Design the end piece that bolts a van's propeller shaft to the gearbox or final drive. Each shaft has two, so 40,000 a year.

Take the centre of the universal joint as datum. The vehicle's flange face is 46 mm along the shaft. It is 90 mm across, with a central recess 47 H7, 2.5 mm deep, and four equally spaced M8 bolts on a 74.5 mm circle. Bolts go in from either side, with 16 mm washers and a ring spanner.

Two bearing cups, 26.025 mm in diameter, sit on one cross-axis, outer ends at 36 mm either side. Their retaining rings, 30 mm across, seat at 24.5 mm. The joint's cross, 64 mm over its tips, goes in before the cups.

The opposite yoke's 40 mm bosses, 77 mm over their faces, lean 20 degrees. Each cup pushes sideways with 12.1 kN, rarely twice that. Expect salt water.

Torque leaves a flat disc and has to reach two ears, so the arms bend the hub between them. The stress at the inner edge of the bores is estimated at 655 MPa, still to be tested. That calls for 42CrMo4, forged and tempered to 30 HRC, which yields at about 750. The rare double push would bring 1,310 MPa, 560 too much, so the edge then yields. Averaged over the two walls beside a bore, each 7 by 14 mm, 24.2 kN makes only 123 MPa. It also bends the arm: 17 mm from the bore's axis, where the arm is about 33 mm wide and 8 thick, that makes about 280 MPa. Both are well below 750, so the yielding should stay local. The test must go up to 24.2 kN and show that the bores still grip their cups.

The disc is 90 mm across and 8 thick. Its face and its 47 h6 pilot, 2 mm high, are cut in one chucking so that they run true together. The 54 mm hub, bored through at 37, runs into the arms with R4 and into the disc with R2.

The 8.1 mm bolt holes stand at 45 degrees to the ears. A 20 mm hollow in each flank of the arms gives a spanner room, and the R2 just clears a 16 mm washer.

The ears are bored to 26 mm and milled inside at 24.5. A notch in each tip lets the cross tilt in.

Salt water would rust and pit bare steel. So after machining the arms and the hub, inside and out, get about 0.06 mm of epoxy paint, with the disc, the pilot, the ear bores and the milled inner faces masked. That leaves the inner edges of the bores bare, where the stress is highest, so the shaft's assembler is asked to put cavity wax on the inner faces once the rings are in. The van's builder is asked to put it on the disc's rim and back once the disc is bolted up.

The model, in CadQuery:

```python
"""Flange yoke."""

import math
import cadquery as cq

FLANGE_D, FLANGE_T = 90, 8
FLANGE_FACE = 46  # from the centre of the cross
FLANGE_BACK = FLANGE_FACE - FLANGE_T
BOLT_CIRCLE, BOLT_HOLE, BOLT_SINK, BOLTS, BOLT_START = 74.5, 8.1, 10, 4, 45
PILOT_D, PILOT_H = 47, 2
PILOT_TOP = FLANGE_FACE + PILOT_H
CENTRE_BORE, CENTRE_CHAMFER, CENTRE_DEPTH = 37, 2, 24
HUB_D, HUB_H, HUB_CONE = 54, 4, 8
HUB_BLEND_R, HUB_FOOT_R = 4, 2  # the arms bend the hub, so it runs round into the cone and the disc; the foot clears the M8 washers
NUT_ROOM, NUT_ROOM_FROM = 20, 20  # a hollow in each flank of the arms, for a bolt head or a nut with its washer and ring spanner
EDGE = 0.6
DRAFT, CORNER_R, RIM_R, RIDGE_R = 5, 2, 1.5, 10
FORGED_IN, FORGED_OUT = 22, 43  # inside and outside of an ear before it is machined
BOSS_D, BOSS_CHAMFER, CHAMFER_RUN_OUT = 40, 1.2, 0.3
EAR_IN, EAR_OUT, EAR_BORE, BORE_CHAMFER = 24.5, 38.5, 26, 1
SEAT_END, SEAT_R, SEAT_CHAMFER = 17.5, 2, 0.3  # the inner faces are milled so far, for the snap rings, and are not painted
NOTCH_R, NOTCH_FLAT, NOTCH_DEPTH, NOTCH_END = 10, 2, 3, -15.5  # in the tip of an ear, outside the ring's seat; lets the cross tilt in
FLANGE_FORK = dict(crown=[(0, 60, 35), (14, 54, 35), (27, 40, 33), (40, 35, 31)],
                   flank=[(-1, 18), (14, 18), (23, 18.5), (32, 27), (41, 32)], throat=30.5, bend=14)


def turned(profile, axis="X"):
    """A round body from points (place along the axis, diameter)."""
    points = [(x, d / 2) if axis == "X" else (d / 2, x) for x, d in profile]
    end = (1, 0, 0) if axis == "X" else (0, 1, 0)
    return cq.Workplane("XZ").polyline(points).close().revolve(360, (0, 0, 0), end)


def rounded(width, height, radius):
    """A rectangle with round corners."""
    return cq.Sketch().rect(width, height).vertices().fillet(radius)


def meeting_edges(body, one, other):
    """The edges of a body along which the skins of two others meet."""
    skins = [part.val().Shells()[0] for part in (one, other)]

    def on_both(edge):
        middle = cq.Vertex.makeVertex(*edge.positionAt(0.5).toTuple())
        return all(middle.distance(skin) < 0.01 for skin in skins)

    return body.edges().filter(on_both)


def make_fork(crown, flank, throat, bend):
    """Two ears with their bosses, as forged between dies that part at Y = 0."""
    reach = 35
    flare = reach * math.tan(math.radians(DRAFT))

    sections = [
        cq.Wire.makeEllipse(across, along, cq.Vector(x, 0, 0), cq.Vector(1, 0, 0), cq.Vector(0, 1, 0))
        for x, across, along in crown
    ]
    arms = cq.Workplane(obj=cq.Solid.makeLoft(sections))

    other_flank = [(x, -y) for x, y in flank]
    outline = (
        cq.Sketch()
        .spline(flank)
        .spline(other_flank)
        .segment(flank[0], other_flank[0])
        .segment(flank[-1], other_flank[-1])
        .assemble()
    )
    parting = cq.Workplane("XY").placeSketch(outline)
    sides = parting.extrude(-FORGED_OUT).union(parting.extrude(FORGED_OUT))
    arms = arms.intersect(sides)
    arms = arms.edges().filter(lambda e: e.BoundingBox().xlen > throat / 2).fillet(CORNER_R)

    boss = cq.Workplane("XY").cylinder(2 * FORGED_OUT, BOSS_D / 2)
    fork = meeting_edges(arms.union(boss), arms, boss).fillet(CORNER_R)

    gap = (
        cq.Workplane("XZ", origin=(throat + flare - 3 * throat / 2, reach, 0))
        .placeSketch(rounded(3 * throat, 2 * (FORGED_IN + flare), bend + flare))
        .extrude(reach, taper=DRAFT)
        .mirror("XZ", union=True)
    )
    gap = gap.edges().filter(lambda e: abs(e.Center().y) < 1).fillet(RIDGE_R)
    return meeting_edges(fork.cut(gap), fork, gap).fillet(RIM_R)


def make_ear_cuts():
    """What the mill takes from a fork: the inner faces, their notches, the faces of the bosses and the bores."""
    seat = (
        cq.Workplane("XZ", origin=(SEAT_END - (BOSS_D + 5) / 2, BOSS_D, 0))
        .placeSketch(rounded(BOSS_D + 5, 2 * EAR_IN, SEAT_R))
        .extrude(2 * BOSS_D)
    )
    notch = (
        cq.Workplane("YZ", origin=(NOTCH_END, 0, 0))
        .placeSketch(rounded(NOTCH_FLAT + 2 * NOTCH_R, 2 * (EAR_IN + NOTCH_DEPTH), NOTCH_R))
        .extrude(-BOSS_D / 2)
        .faces(">X")
        .edges()
        .fillet(SEAT_R)
    )
    past = CHAMFER_RUN_OUT
    face = [(0, 0), (0, EAR_BORE), (EAR_IN - past, EAR_BORE + 2 * (SEAT_CHAMFER + past)), (EAR_IN + SEAT_CHAMFER, EAR_BORE),
            (EAR_OUT - BORE_CHAMFER, EAR_BORE), (EAR_OUT, EAR_BORE + 2 * BORE_CHAMFER),
            (EAR_OUT, BOSS_D - 2 * BOSS_CHAMFER), (EAR_OUT - BOSS_CHAMFER - past, BOSS_D + 2 * past),
            (FORGED_OUT + 1, BOSS_D + 2 * past), (FORGED_OUT + 1, 0)]
    cuts = seat.union(notch)
    for angle in (0, 180):
        cuts = cuts.union(turned(face, "Z").rotate((0, 0, 0), (1, 0, 0), angle))
    return cuts


def flange_rim():
    """From the pilot over the face to the back of the rim."""
    return [(PILOT_TOP, PILOT_D - 2 * EDGE), (PILOT_TOP - EDGE, PILOT_D), (FLANGE_FACE, PILOT_D), (FLANGE_FACE, FLANGE_D - 2 * EDGE),
            (FLANGE_FACE - EDGE, FLANGE_D), (FLANGE_BACK + EDGE, FLANGE_D), (FLANGE_BACK, FLANGE_D - 2 * EDGE)]


def flange_hub():
    """From the arms down to the hub, and along it to the back of the flange."""
    return [(FLANGE_BACK - HUB_H - HUB_CONE, HUB_D + 2 * HUB_CONE), (FLANGE_BACK - HUB_H, HUB_D), (FLANGE_BACK, HUB_D)]


def on_bolt_ring(tool, x):
    """A tool along Z, set at every bolt and pointing along X."""
    shape = tool.val()
    return (
        cq.Workplane("YZ", origin=(x, 0, 0))
        .polarArray(BOLT_CIRCLE / 2, BOLT_START, 360, BOLTS)
        .eachpoint(lambda loc: shape.moved(loc), True)
    )


def make_flange_fork():
    r, length = NUT_ROOM / 2, FLANGE_BACK - HUB_H - NUT_ROOM_FROM
    mid = r * math.sqrt(0.5)
    room = (
        cq.Workplane("XZ")
        .moveTo(0, -r)
        .threePointArc((mid, -mid), (r, 0))
        .lineTo(r, length)
        .threePointArc((mid, length + mid), (0, length + r))
        .close()
        .revolve(360, (0, 0, 0), (0, 1, 0))
    )
    return make_fork(**FLANGE_FORK).cut(on_bolt_ring(room, NUT_ROOM_FROM))


yoke = make_flange_fork().union(
    turned([(PILOT_TOP, 0), *flange_rim(), (FLANGE_BACK - HUB_FOOT_R, HUB_D + 2 * HUB_FOOT_R), (FLANGE_BACK - HUB_FOOT_R, 0)])
)

(cone_x, cone_d), (hub_x, hub_d), (foot_x, foot_d) = flange_hub()
blend = HUB_BLEND_R * math.tan(math.radians(45 / 2))  # from the corner to the ends of its arc
slope = blend * math.sqrt(0.5)
waist = (
    cq.Workplane("XZ")
    .moveTo(cone_x, FLANGE_D / 2)
    .lineTo(cone_x, cone_d / 2)
    .lineTo(hub_x - slope, hub_d / 2 + slope)
    .tangentArcPoint((hub_x + blend, hub_d / 2), relative=False)
    .lineTo(foot_x - HUB_FOOT_R, foot_d / 2)
    .tangentArcPoint((foot_x, foot_d / 2 + HUB_FOOT_R), relative=False)
    .lineTo(foot_x, FLANGE_D / 2)
    .close()
    .revolve(360, (0, 0, 0), (1, 0, 0))
)
yoke = yoke.cut(waist)

yoke = yoke.copyWorkplane(cq.Workplane("YZ", origin=(PILOT_TOP, 0, 0))).cskHole(
    CENTRE_BORE, CENTRE_BORE + 2 * CENTRE_CHAMFER, 90, CENTRE_DEPTH
)

sink = (BOLT_SINK - BOLT_HOLE) / 2
bolt_hole = turned([(0, 0), (0, BOLT_SINK), (sink, BOLT_HOLE), (FLANGE_T - sink, BOLT_HOLE), (FLANGE_T, BOLT_SINK), (FLANGE_T, 0)], "Z")
yoke = yoke.cut(on_bolt_ring(bolt_hole, FLANGE_BACK))

# The arms and the hub are painted, 0.06 thick; the disc, the pilot, the ear bores and the milled inner faces are masked
result = yoke.cut(make_ear_cuts())
```
